The dark face of a toy robot sits in the front of its white head and frames two lit eyes. Take the ear axis as datum: x sideways, y up, z forward, all in mm.

The head's opening is 59.5 wide and runs from about y -19 to 9. Around it the head's surface comes forward to z 21.5. A visor closes in front; on the centreline its inner face lies at z 25.5 at y 6 and 21.5 at y -19.

The eyes are centred on (±17.7, -6.2). A yellow lens comes from behind: a plate 1.25 thick that follows the inside of the face, with a sleeve of 5.8 bore on each eye's centre that reaches back to z 10.1. Each eye is a ring of radius 4.4 to 8.5, in two arcs with 1.8 between them, and stands 0.5 proud of the face. The lamp board behind has its front at z 10 and a 2.9 hole on each eye's centre. It is 1.2 thick and is fixed in the head; the face hangs on it by 2.6 × 8 screws. A dropped head must not shed the face. Quantity: 100,000 yearly.

The face must stay close to the head's surface and still clear the visor, so its front is part of a sphere of radius 88 that peaks at z 21.8. At y -19 it has fallen back to about 19.9, and the visor passes.

It is an ABS moulding, 1.5 thick in front, with a 1.2 skirt back to z 13.5 that centres it in the opening with 0.15 of clearance.

Each eye is cut through as two arcs, 0.15 larger than the lens. The bridges left between them are 1.5 wide and carry the pupil. The pupil has a second use: behind it stands a post that reaches back to the board at z 10. The screw goes 6.8 mm into an 8 mm pilot, and 1.8 mm of plastic remains in front, so the screw doesn't show. The post itself may: its wall is 1.8 at the root, more than the 1.5 of the face, and is likely to draw a faint sink ring into the pupil. The mould's front needs a fine texture to hide it.

With both screws on the eyes' centres, the lens is trapped between face and board, and no fastener is needed at the edge.

The model, in FreeCAD:

```python
"""Face mask."""

import math
import FreeCAD as App
import Part
from FreeCAD import Vector

THIN = 1.5
CORE_DRAFT = 0.6
SCREW_D = 2.6
PILOT_D = 2.15
BOSS_D = 5.5
MASK = [(0, -8.8, 3.5), (8.5, -16.6, 7), (17, -19.2, 9), (29.2, -13, 10), (29.6, 3.4, 5.5), (17, 7.5, 20), (0, 8.7, 80), (-17, 7.5, 20), (-29.6, 3.4, 5.5), (-29.2, -13, 10), (-17, -19.2, 9), (-8.5, -16.6, 7)]
FACE_R, FACE_Y, FACE_Z, MASK_REAR = 88, -21.8, -1, -13.5
EYE = (17.7, -6.2)
EYE_R = 8.5
PUPIL_R = 4.4
EYE_GAP = 1.8
EYE_BOARD_Y = -10


def tan(degrees):
    return math.tan(math.radians(degrees))


def outline(corners, inset=0.0, z=0.0):
    """A closed outline through corners (x, y, radius), moved inward by inset."""
    points = [Vector(x, y, z) for x, y, _ in corners]
    runs = []
    for k, (point, corner) in enumerate(zip(points, corners)):
        come = (point - points[k - 1]).normalize()
        go = (points[(k + 1) % len(points)] - point).normalize()
        turn = math.atan2(come.cross(go).z, come.dot(go))
        side = math.copysign(1, turn)
        inward = Vector(-come.y - go.y, come.x + go.x, 0).normalize()
        tip = point + inward * (inset / math.cos(turn / 2))
        radius = corner[2] - side * inset
        reach = radius * abs(math.tan(turn / 2))
        middle = tip + inward * (side * (radius / math.cos(turn / 2) - radius))
        runs.append((tip - come * reach, middle, tip + go * reach))
    edges = []
    for k, (start, middle, end) in enumerate(runs):
        edges.append(Part.Arc(start, middle, end).toShape())
        edges.append(Part.LineSegment(end, runs[(k + 1) % len(runs)][0]).toShape())
    return Part.Wire(edges)


def prism(corners, z0, z1, draft=CORE_DRAFT, inset=0.0):
    """The outline at z0, extruded to z1 and narrowing on its way."""
    return Part.makeLoft([outline(corners, inset, z0), outline(corners, inset + abs(z1 - z0) * tan(draft), z1)], True, True)


def turned(corners):
    """The outline (radius, z) revolved about z."""
    points = [Vector(r, 0, z) for r, z in corners]
    face = Part.Face(Part.makePolygon(points + points[:1]))
    return face.revolve(Vector(0, 0, 0), Vector(0, 0, 1), 360)


def pilot(at, mouth, end):
    """The cored hole for a thread-forming screw, with its lead-in."""
    way = math.copysign(1, end - mouth)
    hole = turned([(0, mouth - 0.2 * way), (SCREW_D / 2 + 0.1, mouth - 0.2 * way), (PILOT_D / 2, mouth + 0.4 * way), (PILOT_D / 2 - abs(end - mouth) * tan(CORE_DRAFT), end), (0, end)])
    return hole.translated(Vector(at[0], at[1], 0))


def boss(at, top, root, d=BOSS_D):
    """A round of diameter d at top that widens toward root."""
    length = root - top
    return Part.makeCone(d / 2, d / 2 + length * tan(CORE_DRAFT), length, Vector(at[0], at[1], top))


def face_ball(inset):
    """The face is part of a sphere; z points forward from the ear axis."""
    ball = Part.makeSphere(FACE_R - inset)
    # the sphere's seam goes to the back, away from the face
    ball.Placement = App.Placement(Vector(0, FACE_Z, -FACE_Y - FACE_R), App.Rotation(Vector(0, 1, 0), 90))
    return ball


EYES = [EYE, (-EYE[0], EYE[1])]


def eye_arcs(gap, z0, z1):
    """Each eye is a ring in two arcs."""
    ring = turned([(PUPIL_R - gap, z0), (EYE_R + gap, z0), (EYE_R + gap - 0.1, z1), (PUPIL_R - gap + 0.1, z1)])
    width = EYE_GAP - 2 * gap
    bridge = Part.makeBox(24, width, 30, Vector(-12, -width / 2, 0))
    arcs = []
    for at, angle in zip(EYES, (3, -3)):
        eye = ring.cut(bridge.rotated(Vector(0, 0, 0), Vector(0, 0, 1), angle))
        arcs += [a.translated(Vector(at[0], at[1], 0)) for a in eye.Solids]
    return arcs


mask = prism(MASK, -MASK_REAR, 25).common(face_ball(0))
mask = mask.cut(prism(MASK, -MASK_REAR - 1, 25, CORE_DRAFT, 1.2).common(face_ball(THIN)))
# the bosses end halfway through the skin
mask = mask.fuse([boss(at, -EYE_BOARD_Y, 25).common(face_ball(THIN / 2)) for at in EYES]).removeSplitter()
mask = mask.cut(eye_arcs(0.15, 15.5, 24) + [pilot(at, -EYE_BOARD_Y, -EYE_BOARD_Y + 8) for at in EYES])

result = mask.removeSplitter()
Part.show(result)
```
